Each vacuum zone of a router table is fed from below through a short stub, onto which a flexible hose is pushed.

Take the table's underside as datum and measure downward.

- The table, a phenolic board, has a socket 50.2 mm in diameter and 12 mm deep, with a 44 mm port above it.
- The hose has a 50 mm bore and needs 36 mm of plain stub under its cuff and clip.
- The valve's own hose tail ends 133 mm down, on the same axis. Leave at least 70 mm between the two, so that the hose can be worked off for repair.
- Vacuum: 80 kPa. Fine wood dust passes through.
- The joint to the table must be airtight and permanent.
- 900 stubs a year.

Socket and hose both suit 50 mm pipe, so a sawn length of standard PVC pipe is enough. It needs no thread, bead or flange.

With a 3 mm wall the bore is 44 mm, the same as the port above, so there is no step for dust to settle on. The wall also stands up to the clip and the vacuum: 0.08 MPa × 25 / 3 is 0.7 MPa.

The length is 56 mm: 12 in the socket, 36 under the hose cuff and 8 between them, which keeps the cuff off the table. The stub ends 44 mm down and leaves 89 mm to the valve's tail. In the socket there is 0.1 mm all round for adhesive, which seals and holds it.

The model, in build123d:

```python
"""Zone pipe. z runs up from its lower end; the table's underside lies at z = 44."""

from build123d import *

BRANCH_D = 50
ZONE_PIPE_L = 56
BRANCH_WALL = 3
CUT = Mode.SUBTRACT
ON_BASE = (Align.CENTER, Align.CENTER, Align.MIN)


def boss(d, z, at=(0, 0), mode=Mode.ADD):
    """A cylinder along z between two heights."""
    with Locations((*at, min(z))):
        Cylinder(d / 2, abs(z[1] - z[0]), align=ON_BASE, mode=mode)


def pipe(d, wall, length):
    boss(d, (0, length))
    boss(d - 2 * wall, (0, length), mode=CUT)


with BuildPart() as piece:
    pipe(BRANCH_D, BRANCH_WALL, ZONE_PIPE_L)

result = piece.part
```
